A wall box on a lifting arm's column holds its air valves. This part closes it from below, and the hoses to the arm, the brakes and the lift cylinder leave through it. Seen from the front, x counts to the right of the middle and depth from the back face.

- The shell is a folded U, 280 mm wide and 192.5 mm deep, with 3 mm outer bend radii at the back. Its two front lips are each 15 mm wide. The floor is permanently joined under it.
- The door's gasket seals on the front, between 3.5 and 9.5 mm above the underside.
- Hose glands: M32 at x = 5, depth 85; M32 at x = 79, depth 110; M20 at x = -45, depth 85.
- The valves exhaust up to 700 litres of air a minute into the box. It must get out without pressing the door open, and drips must drain.
- Indoors, damp; 80 a year.

The floor has to close the box, seal at the door and let air out. It is laser-cut from 1.5 mm DC01, which folds well, and gets one bend. Bare, it would rust in the damp, so it is painted with the shell once they are joined.

That bend makes the front lip, 15 mm high. The gasket lies on its flat part, above the 3 mm bend. The lip is 249 mm long and fits between the shell's lips with 0.5 mm at each end. All four corners are rounded to 3 mm to follow the shell's bends.

Beside the lip the floor runs on to a depth of 192.5 mm and closes the front corners under the shell's lips. Those begin at 191 mm, so a floor that ended with its flat part, at 189.5 mm, would leave a slot 1.5 mm wide and 13 mm long at each corner. What stays open is a slit at each end of the lip, 0.5 mm wide and 4.5 mm long. It reaches 1.5 mm past the start of the bend, so that the sheet doesn't tear there when the lip is folded.

The gland holes are 0.5 mm over their threads: two of 32.5 mm and one of 20.5 mm.

Seven 8 mm vents lie in a row at a depth of 140 mm, clear of the gland nuts. Together they open 352 mm², so 700 l/min leaves at about 33 m/s and the pressure inside stays near 2 kPa. Facing down, they also drain the box and keep drips out.

The part in OpenSCAD (millimetres):

```openscad
// Box floor.

$fn = 96;
eps = 0.01;

GLAND_PLAY = 0.5;
BOX_W = 280;
BOX_LIP = 15;
SHEET = 1.5;
BEND_R = 1.5;
DOOR_FACE = 200;
GASKET_SHUT = 6;
BOX_D = DOOR_FACE - SHEET - GASKET_SHUT;
BEND_OUT = BEND_R + SHEET;
FLOOR_GLANDS = [[5, 85, 32], [79, 110, 32], [-45, 85, 20]];  // x to the right seen from the front, depth, thread
FLOOR_VENTS = [for (x = [-60:20:60]) [x, 140]];  // the valves exhaust into the box
VENT_D = 8;

function arc(c, r, from, to) =
    [for (i = [0:$fn / 4]) let (a = from + (to - from) * i / ($fn / 4)) c + r * [cos(a), sin(a)]];

// Section of the folded lip: x toward the door, y up.
module folded_section() {
    bend = [BOX_D - BEND_OUT, BEND_OUT];
    polygon(concat(
        [[BOX_D - 10, 0]],
        arc(bend, BEND_OUT, -90, 0),
        [[BOX_D, BOX_LIP], [BOX_D - SHEET, BOX_LIP]],
        arc(bend, BEND_R, 0, -90),
        [[BOX_D - 10, SHEET]]
    ));
}

LIP_W = BOX_W - 2 * BOX_LIP - 1;

// Lies in XY with y toward the door, from the back edge; the lip points up. Seen from the front, x runs to the left here.
module make_box_top() {
    linear_extrude(SHEET)
        difference() {
            offset(r = BEND_OUT) offset(delta = -BEND_OUT)
                translate([-BOX_W / 2, 0]) square([BOX_W, BOX_D]);
            // room for the lip; the slits left at its ends reach past the bend
            translate([-BOX_W / 2 + BOX_LIP, BOX_D - BEND_OUT - SHEET])
                square([BOX_W - 2 * BOX_LIP, BEND_OUT + SHEET + eps]);
        }
    rotate([90, 0, 90])
        linear_extrude(LIP_W, center = true)
            folded_section();
}

difference() {
    make_box_top();
    for (g = FLOOR_GLANDS)
        translate([-g[0], g[1], -eps])
            cylinder(h = SHEET + 2 * eps, d = g[2] + GLAND_PLAY);
    for (v = FLOOR_VENTS)
        translate([v[0], v[1], -eps])
            cylinder(h = SHEET + 2 * eps, d = VENT_D);
}
```
